- Front face of a drone's turning rangefinder head: it fills the opening in the head's shell round the two lenses.
- Origin at the middle of the opening, 1.05 mm behind the shell's front face; x to the right seen from the front.
- Opening: 16 × 10 mm, with its corners cut off by 1 mm, and 16.3 mm wide at the shell's split. The wall is 1.1 mm thick; its back slopes, and lies 0.05 to 0.15 mm behind the origin. The shell is split across the opening, and closes round this part.
- Rangefinder behind: its flat face is 1.2 mm behind the origin.
- Receiver lens: 6.9 mm wide at x 3.4, standing 1.55 mm ahead of the origin. Emitter lens: 2.4 mm wide at x −5, standing 0.7 mm ahead.
- Emitted light must not leak sideways into the receiver.
- It meets twigs and fingers first. The shop fills long edges in polycarbonate down to 1.0 mm.
- 100,000 a year.

A single clear pane over both lenses would carry stray light from emitter to receiver. This part therefore has two open holes, 7.1 and 2.6 mm, and the lenses stand in them with 0.1 mm of gap. Nothing lies in the beam. The plastic between the holes must not carry the light either, so it is coloured with carbon black; many dark dyes let near infrared through.

It is injection moulded in polycarbonate, because it is meant to take the first knock. The plate's front therefore lies 0.9 mm ahead of the origin, 0.2 mm ahead of the emitter lens, and the ring's rim 1.8 mm, 0.25 mm ahead of the receiver lens. With the plate at 0.6 mm and the rim at 1.4 mm, the lenses would stand out by 0.1 and 0.15 mm and be struck first. What brushes across the face meets plastic; a twig's end or a fingertip pushed into an open hole can still touch a lens. A flange of 16.6 × 10.2 mm lies behind the wall. It is 1.0 mm thick, the least the shop fills, and just fits between wall and rangefinder, which leave 1.05 mm at the narrowest. Shell and rangefinder trap it, so it needs no screw or clip, though the shell overlaps its straight edges by only 0.1 to 0.3 mm.

Ahead of the flange, a plate of 15.8 × 9.8 mm fills the opening with 0.1 mm of gap above and below, and up to 0.25 mm at the sides. A ring 0.9 mm high, tapered for the mould, surrounds the receiver. Its wall thins to 0.7 mm; the rim is short, but its filling is to be tested.

CAD program (OpenSCAD, mm):

```openscad
// Turret window. Drawn along z, which points ahead, from 1.05 mm behind the head's front face.

$fn = 96;
eps = 0.01;

HEAD_Z = 88.5;
HEAD_TOP = 101.3;
RECEIVER = [3.6, 8];  // x, diameter
EMITTER = [-5, 2.6];

FACE_HALF = 8;
FACE_Z = [HEAD_Z + 1.4, HEAD_TOP - 1.4];

high = (FACE_Z[1] - FACE_Z[0]) / 2 - 0.1;

// A centred plate with rounded corners, from z0 to z1.
module plate(half_x, half_y, r, z0, z1) {
    translate([0, 0, z0])
        linear_extrude(z1 - z0)
            offset(r)
                square([2 * (half_x - r), 2 * (half_y - r)], center = true);
}

// A boss of diameter d at z0, narrowing by the draft toward z1 and rooted eps below z0.
module boss(x, d, z0, z1, draft) {
    translate([x, 0, z0 - eps])
        cylinder(h = z1 - z0 + eps,
                 r1 = d / 2 + eps * tan(draft),
                 r2 = d / 2 - (z1 - z0) * tan(draft));
}

module hole(x, d, z0, z1) {
    translate([x, 0, z0 - eps])
        cylinder(h = z1 - z0 + 2 * eps, d = d);
}

difference() {
    union() {
        plate(FACE_HALF + 0.3, high + 0.2, 1, -1.2, -0.2);
        // the plate and the ring's rim stand ahead of the lenses, which reach 0.7 and 1.55
        plate(FACE_HALF - 0.1, high, 1.8, -0.2 - eps, 0.9);
        boss(RECEIVER[0] - 0.2, RECEIVER[1] + 0.9, 0.9, 1.8, 12);
    }
    hole(RECEIVER[0] - 0.2, RECEIVER[1] - 0.9, -1.2, 1.8);
    hole(EMITTER[0], EMITTER[1], -1.2, 1.8);
}
```
